- Separates the slot of a crane hook, where the load's pin enters, from the works beside and above it. It also catches rain from above.
- Datum: the middle of the slot's roof; x right, y up, z forward from the middle plane. The slot is 135 mm wide, between plates 80 mm apart.
- M6 screws pass through both plates at (-83, -105) and (113.5, -144.5).
- A trigger with a 35 mm roller swings up into the space. The roller's centre ends at (113, -9).
- On the left, a buffer of 18 mm radius sits at (-89, -128). On the right, a sensor's target turns about (150, -227.5) with a radius of 72 mm.
- Leads cross above it, under a tie whose lowest point is at y = 26, and need 9 mm.
- It carries an M12 laser pointer at x = 0, looking down, and two cable clips on 2.9 mm screws at x = -45 and 70, z = 18.
- 100 a year.

The liner is a U of 2 mm S355 sheet, laser cut, folded and powder coated, open toward the slot. Its left wall stands 2.5 mm behind the slot's edge, so the load's pin runs on the plates and not on thin sheet. The right wall is much further out, at x = 134, because the trigger's roller swings up there; it passes with 2 mm to spare.

The roof's upper face is at y = 17, which leaves the leads their 9 mm below the tie. Two slots of 24 × 5 mm at x = ±30 drain the rain.

The left wall ends at y = -114. Carried on down, it would run into the buffer. The right one ends about 4 mm above the sensor's target.

Four folded tabs take clinch nuts for the M6 screws. The roof has a 12.3 mm hole for the pointer and two of 3.2 mm for the clips' screws.

The part in CadQuery (millimetres):

```python
"""Slot liner."""

import cadquery as cq

BODY_T = 125
PLATE_T = 22.5
OUTER = BODY_T / 2
INNER = OUTER - PLATE_T
SHEET, BEND_R = 2, 2
MID_R = BEND_R + SHEET / 2
COVER_HALF, TAB_W, TAB_REACH, RELIEF_W = INNER - 0.5, 18, 12, 2
TAB_ROOT = INNER - BEND_R - SHEET
RELIEF_END = TAB_ROOT - SHEET
COVER_THREAD = 6
CLINCH_HOLE = {5: 6.4, 6: 8.7}
LINER_SCREWS = [(-83, -105), (113.5, -144.5)]
LINER_ROOF, LINER_RIGHT = 16, 134
DRAIN_XS, DRAIN_SIZE = (-30, 30), (5, 24)  # in the liner's roof
LINER_LEFT = LINER_SCREWS[0][0] + TAB_REACH
SENSOR_D = 12
BOARD_HOLE_D = 3.2
LOOM_CLIP_XS = (-45, 70)
LOOM_SCREW_Z = 18


def cover_tab(wall, screw):
    """The upper tab of a screw, folded from the wall toward -X."""
    x, y = screw
    half = SHEET / 2
    plate = INNER - SHEET
    return (
        cq.Workplane("XZ", origin=(wall, y + TAB_W / 2, 0))
        .moveTo(half, RELIEF_END)
        .lineTo(half, TAB_ROOT)
        .tangentArcPoint((-MID_R, INNER), relative=False)
        .lineTo(x - wall, INNER)
        .lineTo(x - wall, plate)
        .lineTo(-MID_R, plate)
        .tangentArcPoint((-half, TAB_ROOT), relative=False)
        .lineTo(-half, RELIEF_END)
        .close()
        .extrude(TAB_W)
        .union(cq.Workplane("XY", origin=(x, y, plate)).circle(TAB_W / 2).extrude(SHEET))
        .cut(
            cq.Workplane("XY", origin=(x, y, plate - SHEET / 2))
            .circle(CLINCH_HOLE[COVER_THREAD] / 2)
            .extrude(2 * SHEET)
        )
    )


# The web: two walls and a roof
left_end, right_end = [y - TAB_W / 2 for _, y in LINER_SCREWS]
t = SHEET / 2
bend_y = LINER_ROOF - MID_R
liner = (
    cq.Workplane("XY", origin=(0, 0, -COVER_HALF))
    .moveTo(LINER_LEFT - t, left_end)
    .lineTo(LINER_LEFT - t, bend_y)
    .tangentArcPoint((LINER_LEFT + MID_R, LINER_ROOF + t), relative=False)
    .lineTo(LINER_RIGHT - MID_R, LINER_ROOF + t)
    .tangentArcPoint((LINER_RIGHT + t, bend_y), relative=False)
    .lineTo(LINER_RIGHT + t, right_end)
    .lineTo(LINER_RIGHT - t, right_end)
    .lineTo(LINER_RIGHT - t, bend_y)
    .tangentArcPoint((LINER_RIGHT - MID_R, LINER_ROOF - t), relative=False)
    .lineTo(LINER_LEFT + MID_R, LINER_ROOF - t)
    .tangentArcPoint((LINER_LEFT + t, bend_y), relative=False)
    .lineTo(LINER_LEFT + t, left_end)
    .close()
    .extrude(2 * COVER_HALF)
)

# The tabs and their reliefs
for wall, screw in zip((LINER_LEFT, LINER_RIGHT), LINER_SCREWS):
    relief = cq.Workplane("YZ", origin=(wall - SHEET, screw[1], 0))
    notches = (
        relief.pushPoints([(0, INNER), (0, -INNER)])
        .rect(TAB_W + RELIEF_W, 2 * (INNER - TAB_ROOT))
        .extrude(2 * SHEET)
    )
    slots = (
        relief.rarray(TAB_W + RELIEF_W, 2 * INNER, 2, 2)
        .slot2D(2 * (INNER - RELIEF_END), RELIEF_W, 90)
        .extrude(2 * SHEET)
    )
    tab = cover_tab(wall, screw)
    liner = liner.cut(notches).cut(slots).union(tab).union(tab.mirror("XY"))

# Sensor hole, drains and loom clip screws in the roof
roof_holes = (
    cq.Workplane("XZ", origin=(0, LINER_ROOF + SHEET, 0))
    .circle(SENSOR_D / 2 + 0.15)
    .pushPoints([(x, 0) for x in DRAIN_XS])
    .slot2D(DRAIN_SIZE[1], DRAIN_SIZE[0], 90)
    .pushPoints([(x, LOOM_SCREW_Z) for x in LOOM_CLIP_XS])
    .circle(BOARD_HOLE_D / 2)
    .extrude(2 * SHEET)
)

result = liner.cut(roof_holes)
```
